Where an overhead runway crosses a column, this piece joins the two. Above it lies the runway, a 350 mm square hollow section with 12 mm walls, to which it is welded. Below is the column's cap, 390 mm across the runway, 760 mm along it and 30 mm thick, with eight 22 mm holes at ±168 mm across and at ±90 and ±270 mm along. The joint carries about 30 kN down, 4 kN along the runway and 3 kN across it, and must come apart from below with ordinary M20 bolts. Twenty-four a year.

The holes are the problem: at ±168 mm they all lie right under the runway's side walls, which run from 163 to 175. No nut or bolt head fits above them. So the bolts come up through the cap and the pad itself holds the thread.

That sets the thickness. At 20 mm the pad gives an M20 one diameter of thread, and an M20 × 50 through the 30 mm cap ends flush with the top.

I make the outline the same as the cap's, 390 × 760 with 15 mm corners, so the two edges line up when the runway is set down. It also leaves a 20 mm ledge beside each wall of the tube for the weld, which has to skip the holes, as they reach 3 mm past the wall. S235 plate welds easily and is ample for these loads. It is cut to outline, and the eight holes are drilled in a jig to match the cap, then tapped.

CAD program (CadQuery, mm):

```python
"""Runway pad."""

import cadquery as cq

CAP_W = 390
CAP_H = 760
RUNWAY_PAD_T = 20

result = (
    cq.Workplane("XY")
    .box(CAP_W, CAP_H, RUNWAY_PAD_T, centered=(True, True, False))
    .edges("|Z")
    .fillet(15)
    .faces(">Z")
    .workplane(origin=(0, 0, RUNWAY_PAD_T))
    .rarray(2 * 168, 180, 2, 4)
    .hole(20)
)
```
